Thirteen steel wafer frames with round corners of 200 mm radius are pushed into a cassette, and a stop on each side must halt them with their centres on the cassette's centre. It mounts on rib tips 179.2 mm to the side of that centre, held by two M3 screws that stand 4.5 mm out of the ribs, 105 mm behind centre, at heights 23.5 and 158 mm; frames lie between 30 and 155 mm high, and the ribs' face runs from 19 to 166.5. With the mouth up, the full 56 N rests on the pair. The surface must not shed particles or wear at the contact lines, and 600 are needed a year.

A round rim should land on a flat that is tangent to it, because a sharp edge would dent and shed. I mill an upright 20 x 5 mm bar from 6063-T6 with a facet at 29 degrees along its edges, then tumble and hard anodise it.

On the ribs, the bar's face is 174.2 mm from centre. The 200 mm rim touches the facet at 200 cos 29° = 174.9 mm to the side and 97.0 mm back, inside the facet's 3.7 mm width. With both stops touched, the frame can only be central. Mouth up, each bar takes 56/(2 sin 29°) = 58 N, spread over thirteen rims.

The bar is 143.5 mm long and covers every frame from 19 to 162.5 mm. Both M3 holes are 4.5 mm from an end and the section is symmetrical, so one part serves left and right. The screws fill 4.5 of its 5 mm and stay below the face.

The model, in build123d:

```python
"""Rear stop. Its back is on x = 0 and its lower end on z = 0, which is at height 19 in the cassette; it fits either side."""

from math import radians, sin, tan
from build123d import *

WIDTH = 394.4
PLATE_T = 18
DECK_Z = 19
HALF = WIDTH / 2
FRAME_R = 200
STOP_Y, STOP_W, STOP_T, STOP_H, STOP_FACET = 105, 20, 5, 143.5, 29
STOP_FACET_W = FRAME_R / sin(radians(STOP_FACET)) - (HALF - PLATE_T - STOP_T) / tan(radians(STOP_FACET)) - (STOP_Y - STOP_W / 2)
STOP_SCREW_ZS = (23.5, 158)


def facing(point, normal):
    """The place of a hole or screw on a face."""
    return Plane(origin=point, z_dir=normal).location


def faceted_bar(thick, width, facet, angle):
    """The section of a bar with its back on x = 0 and a facet along each edge of its face."""
    half = [(0, width / 2), (thick - facet * tan(radians(angle)), width / 2), (thick, width / 2 - facet)]
    Polygon(*[(x, -y) for x, y in half], *half[::-1], align=None)


with BuildPart() as stop:
    with BuildSketch():
        faceted_bar(STOP_T, STOP_W, STOP_FACET_W, STOP_FACET)
    extrude(amount=STOP_H)
    with Locations([facing((0, 0, z - DECK_Z), (-1, 0, 0)) for z in STOP_SCREW_ZS]):
        Hole(3 / 2)

result = stop.part
```
